- Back half of a handheld transmitter, with its battery bay.
- Datum: front face, midway between the sticks; x right, y up, z outward.
- Front shell: meets at z −9, outline about 95 x 57 mm.
- Circuit board: back at z −13.7. Sticks at (±20, 0) press on it with 30 N.
- Trim pivots: undersides at z −3.4, at (±27.6, −18.3) and (0.6, −6.6), also 30 N, reached through 2.8 mm board holes.
- 2.2 x 8 mm screws enter front bosses at (±7, 13.6), through the board, and at (±39.6, −20), ending at z −12.5.
- Two AAA cells along x at y −0.2 and −11.8, z −22.1. Contacts and springs need 50.2 mm between end walls; 2.4 mm contact tags pass inward.
- Door: 52.2 x 24.8 x 1.3 mm, centred at (0, −6), tongues at x ±14. Its sunk tab, 7 mm wide and 1.7 mm thick, has its back at z −26.9 and runs to y 11.8. A captive 2.2 x 10 mm screw, threaded over its last 4.2 mm, holds the tab at (0, 9).
- Sounder at (−18.5, 11.4).
- Depth limit: z −35.
- 200,000 a year.

This piece has to carry thumb loads as well as close the case. ABS is stiff enough and moulds in one shot, parted at the seam. The outer wall is 1.7 mm, and a 1.2 mm lip locates the front shell.

The cell bay is open to the back, with 1.2 mm walls around it. Low ribs at its ends keep the contacts against the end walls, and slots in its floor pass their tags. The cells lie opposite ways and the user changes them, so a plain bay would leave their polarity to guesswork. Its floor therefore has a plus and a minus for each cell, sunk 0.3 mm: plus toward the −x end for the cell at y −0.2, toward the +x end for the other. Raised marks would lift a 10.5 mm cell, which clears the floor by only 0.05 mm. The marks lie at x ±12, clear of the loaded ribs, but leave 0.9 mm of floor there, so the floor's bending test must include them.

Behind each stick, two ribs, 9 x 1 mm, stand up to the board: 30 / 18 = 1.7 MPa. One of them stands on the bay's 1.2 mm floor, whose bending needs a test. A 2 mm post under each trim pivot passes through the board. The last 10.2 mm stands free and buckles at about 41 N, a thin margin that needs a test. The post at (0.6, −6.6) stands on the middle of the bay's floor and brings 30 N there, against 15 N from a stick's rib, so the floor's test must load this post too.

The case screws sit in 4.8 mm wells, so 8 mm screws reach the front bosses from a deep back. Core and cavity meet in the door's tongue slots, which therefore need no slides. Six small holes let the sounder be heard.

The model, in build123d:

```python
"""Rear shell."""

import functools
import math
from build123d import *

DRAFT = 1
PIN_DRAFT = 0.5
WALL = 1.7
SPLIT, BACK = -9, -28.8                     # depth of the back
RIM = [(0, 20.6), (7, 20.6), (12, 20.6), (14.8, 21.4), (17.9, 22.1), (25.5, 19.7), (34.7, 13.5), (41, 4.9), (44.9, -5),
       (47.3, -19), (45.7, -29.4), (41.3, -33.8), (35, -35.1), (26, -32.8), (20, -28.1), (16.5, -25.7), (12.5, -25.4), (7, -25.4), (0, -25.4)]
FACE = [(0, 17.3), (7, 17.3), (12, 17.4), (14.9, 18), (18, 18.5), (24.6, 17.6), (32.3, 12.6), (36.8, 4.6), (37.2, -4.5),
        (36.3, -15), (35.4, -20), (33.5, -22.3), (30.5, -23.2), (25, -23.3), (20, -23), (16.6, -22.7), (12.5, -22.6), (7, -22.6), (0, -22.6)]
REAR = [(0, 13.4), (7, 13.4), (12, 13.4), (14.8, 13.5), (17.8, 13.4), (23, 12), (28.5, 8.5), (32.5, 2.5), (35, -6),
        (36.5, -16), (36, -22), (34.3, -24.8), (31.3, -25.6), (26, -24.2), (20.5, -22.2), (16.6, -21.2), (12.5, -21), (7, -21), (0, -21)]
CROWN = [(1, 0), (0.97, 0.24), (0.89, 0.47), (0.75, 0.67), (0.54, 0.83), (0.29, 0.94), (0, 1)]     # share of the width, of the depth
LIP_H = 1.2
LIP_IN = 0.9
STICK_X, PIVOT = 20, -6
SEAM_W, SEAM_DEPTH, SEAM_Y = 0.5, 0.3, 4.4
SEAMS = [[(43, SEAM_Y), (38.2, SEAM_Y), (37.9, -2), (35.4, -10), (35, -13.8)], [(19.4, -18.6), (17.8, -19.9), (17.4, -28)],
         [(8.2, -14.4), (13.8, -27)], [(36.2, 9.2), (40, 10.6)], [(25.1, 17.9), (26.3, 21)]]
REAR_SEAMS = [[(43, SEAM_Y), (28, SEAM_Y)]]
TRIMS = [("yaw trim", (-27.6, -18.3), -11), ("roll trim", (27.6, -18.3), 11), ("pitch trim", (0.6, -6.6), -79)]
ROCKER_PIVOT = -2.6
ROCKER_LEG = 4
TRUNNION_D = 1.6
POST_D = 2
PIVOT_PLAY = 0.1
WELL_T = 1
PLAY = 0.2
UNIT_FOOT = -6.5
PCB_TOP, PCB_T = PIVOT + UNIT_FOOT, 1.2
PCB_Z = PCB_TOP - PCB_T
SOUNDER, SOUND_HOLE_D, SOUND_PITCH = (-18.5, 11.4), 1.4, 2.4     # on the board's back
TOP_SCREWS = [(-7, 13.6), (7, 13.6)]
GRIP_SCREWS = [(-39.6, -20), (39.6, -20)]
PILOT_D, CLEAR_D, BOSS_D, WELL_D, WELL_FLOOR = 1.75, 2.4, 4.5, 4.8, 1.4
REST_T, STICK_REST, TRIM_REST = 1, (9, 5.8), (20, 33.5)     # ribs behind the board: length and y under a stick, from and to under an outer trim
DOOR_SCREW_L = 10
DOOR_THREAD_L = 4.2
DOOR_BORE = 2.8
BAY_Y, BAY_L, BAY_W, BAY_FLOOR, BAY_T = -6, 50.2, 22.8, -16.8, 1.2
CELL_PITCH, CELL_Z = 11.6, -22.1            # cells and door
DOOR_T, DOOR_LAP, DOOR_TAB_W, DOOR_TAB_T, DOOR_SCREW_Y, DOOR_SCREW_Z = 1.3, 1, 7, 1.7, 9, -26.9
TONGUE_X, TONGUE_W = 14, 6
CONTACT_W = 10
TAG_W = 2.4
MARK_X, MARK_L, MARK_W, MARK_DEPTH = 12, 4, 0.8, 0.3     # polarity marks in the bay's floor, clear of the ribs behind it


def both_sides(half):
    """A closed outline from its right half, which starts and ends on x = 0."""
    return [*half, *((-x, *rest) for x, *rest in half[-2:0:-1])]


def flipped(points):
    return [(-x, y) for x, y in points[::-1]]


def lean(height, angle=DRAFT):
    return abs(height) * math.tan(math.radians(angle))


def cone(at, d, start, end, draft):
    """A drafted pin, d across at start; it narrows toward end if the draft is positive."""
    way = Plane((*at, start), z_dir=(0, 0, math.copysign(1, end - start)))
    return Solid.make_cone(d / 2, d / 2 - lean(end - start, draft), abs(end - start), way)


def block(at, length, width, start, end, draft=DRAFT, radius=0):
    """A drafted block, length by width at start; it narrows toward end if the draft is positive."""
    less = lean(end - start, draft)
    with BuildPart() as part:
        for z, off in ((start, 0), (end, less)):
            with BuildSketch(Plane((*at, z))):
                RectangleRounded(length - 2 * off, width - 2 * off, radius - off) if radius else Rectangle(length - 2 * off, width - 2 * off)
        loft(ruled=True)
    return part.part


def inset(half, by):
    """The closed outline through these points, moved inward."""
    points = [Vector(p) for p in both_sides(half)]
    ways = [((b - p).normalized() + (p - a).normalized()).normalized() for a, p, b in zip(points[-1:] + points, points, points[1:] + points[:1])]
    return [p + Vector(way.Y, -way.X) * by for p, way in zip(points, ways)]


def contour(points, z):
    rim = inset(RIM, 0)
    steps = [0]
    for a, b in zip(rim, rim[1:] + rim[:1]):
        steps.append(steps[-1] + (b - a).length)
    return Wire([Edge.make_spline([Vector(p.X, p.Y, z) for p in points], periodic=True, parameters=steps)])


@functools.cache
def hull(side, wall=0):
    """The front (side 1) or rear (-1) half of the grip body; with a wall, the room inside it, which runs on past the seam."""
    flat, level = (FACE, 0) if side > 0 else (REAR, BACK)
    wide, narrow = inset(RIM, wall), inset(flat, wall * 0.6)
    start, end = SPLIT - side * 0.5 * bool(wall), level - side * wall
    return Solid.make_loft([contour([n + (w - n) * across for w, n in zip(wide, narrow)], start + (end - start) * up) for across, up in CROWN])


def rim_prism(by, start, end):
    return Solid.extrude(Face(contour(inset(RIM, by), start)), (0, 0, end - start))


def stick_places():
    return [(-STICK_X, 0), (STICK_X, 0)]


def trim_places():
    return [Location(at, turn) for _, at, turn in TRIMS]


def seam_lines(side):
    """Shallow grooves that follow the skin."""
    with BuildSketch() as lines:
        for path in SEAMS if side > 0 else REAR_SEAMS:
            for points in (path, flipped(path)):
                for a, b in zip(map(Vector, points), map(Vector, points[1:])):
                    with Locations(Location((a + b) / 2, math.degrees(math.atan2((b - a).Y, (b - a).X)))):
                        SlotCenterToCenter((b - a).length, SEAM_W)
    with BuildPart() as grooves:
        extrude(Pos(0, 0, SPLIT - side * 0.2) * lines.sketch, side * 22)
        add(hull(side, SEAM_DEPTH), mode=Mode.SUBTRACT)
    return grooves.part


def door_plan(more):
    with BuildSketch() as plan:
        with Locations((0, BAY_Y)):
            RectangleRounded(BAY_L + 2 * (DOOR_LAP + more), BAY_W + 2 * (DOOR_LAP + more), 1.5 + more)
    return plan.sketch


def cell_rows():
    return [BAY_Y + CELL_PITCH / 2, BAY_Y - CELL_PITCH / 2]


@functools.cache
def rear_pockets():
    """The cell bay, the door's seat, the screw wells and the sound holes, all open to the back"""
    seat = BACK + DOOR_T
    with BuildPart() as pockets:
        add(block((0, BAY_Y), BAY_L, BAY_W, BAY_FLOOR, seat - 0.1, -PIN_DRAFT))
        add(block((0, BAY_Y), 30, 1, BAY_FLOOR + 0.1, CELL_Z + 1, PIN_DRAFT), mode=Mode.SUBTRACT)      # between the cells
        for y in (-BAY_W / 2, 0, BAY_W / 2):                            # the contacts slide in behind these ribs
            for x in (-1, 1):
                add(block((x * (BAY_L / 2 - 1.5), BAY_Y + y), 1, 3.6, BAY_FLOOR + 0.1, BAY_FLOOR - 3, PIN_DRAFT), mode=Mode.SUBTRACT)
        add(block((-BAY_L / 2, BAY_Y), 2.6, CELL_PITCH - CONTACT_W - PLAY, BAY_FLOOR + 0.1, BAY_FLOOR - 2.9, PIN_DRAFT), mode=Mode.SUBTRACT)
        extrude(Pos(0, 0, seat) * door_plan(PLAY), -DOOR_T - 1)
        add(block((0, DOOR_SCREW_Y - 1), DOOR_TAB_W + 2 * PLAY, 8.2, DOOR_SCREW_Z + DOOR_TAB_T, BACK - 1, -DRAFT, 1))
        thread = DOOR_SCREW_Z + DOOR_SCREW_L - DOOR_THREAD_L               # undone, the thread lies free in the bore before its pilot
        add(cone((0, DOOR_SCREW_Y), DOOR_BORE, DOOR_SCREW_Z + DOOR_TAB_T - 0.1, thread, PIN_DRAFT))
        add(cone((0, DOOR_SCREW_Y), PILOT_D, thread - 0.1, DOOR_SCREW_Z + DOOR_SCREW_L + 0.6, PIN_DRAFT))
        for places, top in ((TOP_SCREWS, PCB_Z), (GRIP_SCREWS, PCB_TOP)):
            for at in places:
                add(cone(at, WELL_D, top - WELL_FLOOR, BACK - 1, -PIN_DRAFT))
                add(cone(at, CLEAR_D, top, top - WELL_FLOOR - 0.1, -PIN_DRAFT))
        with Locations(SOUNDER), GridLocations(SOUND_PITCH, SOUND_PITCH, 3, 2):
            add(cone((0, 0), SOUND_HOLE_D, BACK + WALL + 0.6, BACK - 1, -DRAFT))
        for y in cell_rows():                                           # the contacts' tags pass to the inside
            for x in (-1, 1):
                add(block((x * (BAY_L / 2 - 0.53), y), 1, TAG_W + 2 * PLAY, BAY_FLOOR + BAY_T, BAY_FLOOR - 0.1, -PIN_DRAFT))
        for plus, y in zip((-1, 1), cell_rows()):                       # the cells lie opposite ways
            for x in (-MARK_X, MARK_X):
                add(block((x, y), MARK_L, MARK_W, BAY_FLOOR + MARK_DEPTH, BAY_FLOOR - 0.1, -DRAFT))
            add(block((plus * MARK_X, y), MARK_W, MARK_L, BAY_FLOOR + MARK_DEPTH, BAY_FLOOR - 0.1, -DRAFT))      # makes a plus of this one
    return pockets.part


@functools.cache
def rear_fittings():
    """What stands round the pockets, inside, and the ribs and posts that take the thumbs' load"""
    root = BACK + WALL - 0.4
    with BuildPart() as fittings:
        add(block((0, BAY_Y), BAY_L + 2 * BAY_T, BAY_W + 2 * BAY_T, BAY_FLOOR + BAY_T, root, -PIN_DRAFT, 1))
        add(block((0, BAY_Y), BAY_L + 4.8, BAY_W + 4.8, BACK + DOOR_T + BAY_T, root, -DRAFT, 2))
        add(block((0, DOOR_SCREW_Y - 1), DOOR_TAB_W + 2.8, 10.4, DOOR_SCREW_Z + DOOR_TAB_T + BAY_T, root, -DRAFT, 2))
        add(block((0, DOOR_SCREW_Y - 0.7), BOSS_D, BOSS_D + 1.4, DOOR_SCREW_Z + DOOR_SCREW_L + 1.6, root, -2 * DRAFT, 2))
        for places, top in ((TOP_SCREWS, PCB_Z), (GRIP_SCREWS, PCB_TOP)):
            for at in places:
                add(cone(at, WELL_D + 2 * WELL_T, top, BACK, -PIN_DRAFT))
        with Locations(*stick_places()), GridLocations(0, 2 * STICK_REST[1], 1, 2):
            add(block((0, 0), STICK_REST[0], REST_T, PCB_Z, BAY_FLOOR, -DRAFT))
        with Locations(trim_places()[2]):
            add(block((0, 0), 2 * ROCKER_LEG + 3, REST_T, PCB_Z, BAY_FLOOR, -DRAFT))
        for side in (-1, 1):                                            # these carry the bay's lower wall on outward
            add(block((side * sum(TRIM_REST) / 2, BAY_Y - (BAY_W + REST_T) / 2), TRIM_REST[1] - TRIM_REST[0], REST_T, PCB_Z, root, -PIN_DRAFT))
        top = ROCKER_PIVOT - TRUNNION_D / 2 - PIVOT_PLAY
        for _, at, _ in TRIMS:
            add(cone(at, POST_D, top - 0.4, BAY_FLOOR if abs(at[0]) < BAY_L / 2 else root, -PIN_DRAFT))
            add(cone(at, POST_D, top - 0.4, top, 30))
    return fittings.part


def tongue_slots():
    """Two slots through the bay's lower wall, open to the inside, under which the door's tongues catch"""
    with BuildPart() as slots:
        for x in (-TONGUE_X, TONGUE_X):
            add(block((x, BAY_Y - BAY_W / 2 - 1.4), TONGUE_W + 2 * PLAY, 3.2, BACK + DOOR_T - 0.1, BAY_FLOOR + 2, -PIN_DRAFT))
    return slots.part


def rear_lip():
    return rim_prism(LIP_IN, SPLIT, SPLIT + LIP_H) - rim_prism(WALL - 0.05, SPLIT - 1, SPLIT + 2)


with BuildPart() as shell:
    add(hull(-1))
    add(hull(-1, WALL) - rear_fittings(), mode=Mode.SUBTRACT)
    split(rear_fittings(), Plane.XY.offset(SPLIT), Keep.TOP, mode=Mode.ADD)         # the posts reach past the seam
    add(rear_lip())
    add(rear_pockets(), mode=Mode.SUBTRACT)
    add(tongue_slots(), mode=Mode.SUBTRACT)
    add(seam_lines(-1), mode=Mode.SUBTRACT)

result = shell.part
```
